Two bundles, one of cables and one of hoses, cross a robot's elbow and flex each time it bends. A bracket on top of the elbow must hold them at the right place and angle.

Datum: the midpoint between two M12 threads, 100 mm apart, on a flat pad.

- Along the line of the threads, the pad ends 75 mm from the datum. Beyond it the casting falls away.
- The clips' seat lies 102 mm out along that line, 38 mm forward of it and 7 mm below the pad's face.
- The seat leans 30° downwards, away from the pad, so that the bundles leave in line with their run.
- Two clips, for 25 and 20 mm bundles, share one M6 bolt with a nut behind.
- Allow for a tug of 300 N at the clips.
- One per robot, 1,000 robots a year.

The seat is a small sloping face beyond the pad's edge, and a flat strip with one bend provides it. The bracket is 4 mm S235, laser-cut, bent and powder-coated.

The flat part is 150 mm long and 100 mm wide. Its bend is 82 mm from the datum, 7 mm past the pad's edge, so the wing can lean down 30° without touching the casting. The wing is 42 mm long, with a 6.6 mm hole near its middle, and its underside stays free for the nut.

Two 13.5 mm holes take the M12 screws, 18 mm from the long edge. The clip hole lies 38 mm further across the strip.

A 300 N tug acts 52 mm from the nearer screw. Through that screw's hole the strip bears about 300 × 52 / 231 = 68 MPa, so 4 mm is enough.

CAD program (CadQuery, mm):

```python
"""Elbow bracket. The pad's face is z = 0; x runs along the line of the threads towards the seat, and y forward. The datum between the threads lies at x = 0, y = -32."""

import math
import cadquery as cq

CLEAR = {4: 4.5, 5: 5.5, 6: 6.6, 8: 9, 10: 11, 12: 13.5, 16: 17.5, 20: 22, 24: 25}


def polar(r, angle, x=0, y=0):
    return (x + r * math.cos(math.radians(angle)), y + r * math.sin(math.radians(angle)))


def grid(w, h, x=0, y=0):
    return [(x + i * w / 2, y + j * h / 2) for i, j in ((1, -1), (1, 1), (-1, 1), (-1, -1))]


EQUIPMENT_HOLES = grid(160, 100)
WING_X = 82
WING_DROP = 30
thick = 4
width = 100

tip = polar(42, -WING_DROP, WING_X, thick / 2)
miter = thick / 2 * math.tan(math.radians(WING_DROP / 2))
outer = (WING_X + miter, thick)
inner = (WING_X - miter, 0)

sheet = (
    cq.Workplane("XZ")
    .polyline([
        (-68, 0),
        inner,
        polar(-thick / 2, 90 - WING_DROP, *tip),
        polar(thick / 2, 90 - WING_DROP, *tip),
        outer,
        (-68, thick),
    ])
    .close()
    .extrude(width / 2, both=True)
)

# The bend's middle radius is 1.5 * thick
sheet = sheet.edges(cq.selectors.NearestToPointSelector((outer[0], 0, outer[1]))).fillet(2 * thick)
sheet = sheet.edges(cq.selectors.NearestToPointSelector((inner[0], 0, inner[1]))).fillet(thick)

# Holes in the pad
sheet = (
    sheet.copyWorkplane(cq.Workplane("XY", origin=(0, 0, thick)))
    .pushPoints([(y, -32) for _, y in EQUIPMENT_HOLES[:2]])
    .hole(CLEAR[12])
)

# Hole in the wing
drop = math.radians(WING_DROP)
wing = cq.Plane(
    origin=(WING_X, 0, thick / 2),
    xDir=(math.cos(drop), 0, -math.sin(drop)),
    normal=(math.sin(drop), 0, math.cos(drop)),
)
sheet = (
    sheet.copyWorkplane(cq.Workplane(wing).workplane(offset=thick))
    .pushPoints([(22, 6)])
    .hole(CLEAR[6], 2 * thick)
)

result = sheet
```
